- Right half of a small drone's tilting camera housing.
- Datum: tilt axis and the middle plane, where the left half meets it. The lens looks forward, square to the axis.
- Hull: a cheek stands 10.3 mm from the middle plane, with a 4.2 mm slot to turn in, open to 12.5 mm. The rear wall is 6.7 mm behind the axis. An edge 6.5 mm above the axis is the level stop.
- Left half: two 1.2 mm holes, 2.6 mm deep, 4.8 mm below the axis, 0.5 and 6.8 mm forward of it.
- Servo: 6.2 mm high, from 3.1 mm behind the axis to 9.9 mm before it. It reaches 6.8 mm into this half.
- Camera: 8.5 mm square, 7 mm lens, its front 16.5 mm ahead of the axis. Ribbon and leads leave at the back.
- Tilt 0 to 90°, at most 7 mN m. 200,000 a year.

The tilt sets the outside shape. The back is rounded about the axis at 6.5 mm, so it turns clear of the rear wall, while the flat top meets the level stop. The nose reaches 17 mm forward and covers the lens by 0.5 mm.

This half is moulded in ABS and parted at the middle plane. The 4 mm stub then points along the pull and needs no side action. It has 0.2 mm of play in its slot and is cored out to 1.8 mm, so its wall stays near 1.1 mm like the rest. A 6.4 mm shoulder at its root stands 0.2 mm off the cheek and keeps the housing's side, 0.8 mm off, from rubbing.

Inside, bosses and ribs hold the servo above and below, and one more rib stands 0.05 mm behind its end. Other ribs back the camera. Two 1.1 mm pegs line the halves up for gluing. A notch at the back lets ribbon and leads out.

CAD program (CadQuery, mm):

```python
"""Camera half. The right half, with the stub that turns in the cheek."""

from math import radians, tan
import cadquery as cq

WALL, THIN, DRAFT, PIN_DRAFT, PLAY = 1.2, 1.0, 1.0, 0.6, 0.2
CAMERA_RADIUS = 6.5
CAMERA_HALF = 9.5
CAMERA_REACH = 17
STUB, STUB_END, LENS, IMAGER, RIBBON, LEAD_WAY = 4, 12.2, 7, 8.5, 7, 12
CHEEK = CAMERA_HALF + 0.8
SERVO = (15, 13, 6.2)
SERVO_FACE = 8.2
CAMERA_PEGS = (-6.8, -0.5)


def lean(height, draft=DRAFT):
    return abs(height) * tan(radians(draft))


def pad(x0, x1, y0, y1, z0, z1, draft=DRAFT):
    """A block from z0 to z1; it narrows toward z1 by the draft."""
    width, length, by = abs(x1 - x0), abs(y1 - y0), lean(z1 - z0, draft)
    return (
        cq.Workplane("XY", origin=((x0 + x1) / 2, (y0 + y1) / 2, z0))
        .rect(width, length)
        .workplane(offset=z1 - z0)
        .rect(width - 2 * by, length - 2 * by)
        .loft(ruled=True)
    )


def camera_side(z, by):
    """The housing seen along the tilt axis: the lens looks to -y."""
    r, y = CAMERA_RADIUS - by, -CAMERA_REACH + by
    front, back = 2 - by, CAMERA_RADIUS - 0.05 - by
    return (
        cq.Workplane("XY", origin=(0, 0, z))
        .moveTo(-r + front, y)
        .lineTo(r - front, y)
        .tangentArcPoint((front, front))
        .lineTo(r, r - back)
        .tangentArcPoint((-back, back))
        .lineTo(-r + back, r)
        .tangentArcPoint((-back, -back))
        .lineTo(-r, y + front)
        .tangentArcPoint((front, -front))
        .close()
        .val()
    )


def stack(levels):
    """The housing's outline lofted through levels of (height, inset)."""
    return cq.Workplane(obj=cq.Solid.makeLoft([camera_side(z, by) for z, by in levels], True))


# The seam is z = 0, and the camera's underside lies toward -x.
side, back = SERVO[2] / 2 + 0.05, -CAMERA_REACH + 7.3

depth = CAMERA_HALF - WALL
cavity = stack([(0, THIN + 0.1), (depth, THIN + 0.1 + lean(depth, 0.8))])
for y in CAMERA_PEGS:  # the servo lies on these two bosses, under two ribs
    cavity = cavity.cut(pad(-side + 0.08, -CAMERA_RADIUS, y - 1.5, y + 1.5, CAMERA_HALF, 0, PIN_DRAFT))
for way, y in ((1, back), (1, 0), (-1, back)):  # the front ribs also back the module
    cavity = cavity.cut(
        pad(way * side, way * CAMERA_RADIUS, y - 0.55, y + 0.55, CAMERA_HALF, RIBBON / 2 + PLAY, PIN_DRAFT)
    )
cavity = cavity.cut(
    pad(-0.55, 0.55, -CAMERA_REACH + 0.6, -CAMERA_REACH + 6.6, CAMERA_HALF, IMAGER / 2 + 0.05, PIN_DRAFT)
).cut(
    pad(-0.48, 0.48, -CAMERA_REACH, -CAMERA_REACH + 3.15, IMAGER / 2 + 0.1, LENS / 2 + 0.05, PIN_DRAFT)
)

lens_opening = (
    cq.Workplane("XY")
    .polyline([
        (0, -CAMERA_REACH + 2),
        (LENS / 2 + 0.1, -CAMERA_REACH + 2),
        (LENS / 2 + 0.1, -CAMERA_REACH + 0.5),
        (LENS / 2 + 1.1, -CAMERA_REACH - 0.5),
        (0, -CAMERA_REACH - 0.5),
    ])
    .close()
    .revolve(360, (0, 0, 0), (0, 1, 0))
)
lead_opening = pad(-0.8, 2.4, CAMERA_RADIUS - 2.1, CAMERA_RADIUS + 0.9, -1, LEAD_WAY / 2 - 0.2)

shoulder = STUB / 2 + 1.2
stub = (
    cq.Workplane("XZ")
    .polyline([
        (0, CAMERA_HALF),
        (shoulder + lean(CHEEK - PLAY - CAMERA_HALF, 10), CAMERA_HALF),
        (shoulder, CHEEK - PLAY),
        (STUB / 2, CHEEK - PLAY),
        (STUB / 2, STUB_END),
        (0, STUB_END),
    ])
    .close()
    .revolve(360, (0, 0, 0), (0, 1, 0))
)
stub_hole = cq.Workplane("XY", origin=(0, 0, depth)).circle(1.8 / 2).extrude(STUB_END - THIN - depth)

PEG_X, PEG = (SERVO[2] / 2 + CAMERA_RADIUS) / 2, 1.0
pegs = (
    cq.Workplane("XY")
    .pushPoints([(-PEG_X, y) for y in CAMERA_PEGS])
    .circle((PEG + 0.1) / 2)
    .extrude(-2)
)

result = (
    stack([(0, 0), (CAMERA_HALF - 0.6, 0.12), (CAMERA_HALF, 0.7)])
    .cut(cavity)
    .union(stub)
    .cut(lens_opening)
    .cut(lead_opening)
    .cut(stub_hole)
    .union(pad(-2, 2, -5.55, -4.45, depth, SERVO[0] - SERVO_FACE + 0.05))  # backs the servo
    .union(pegs)
)
```
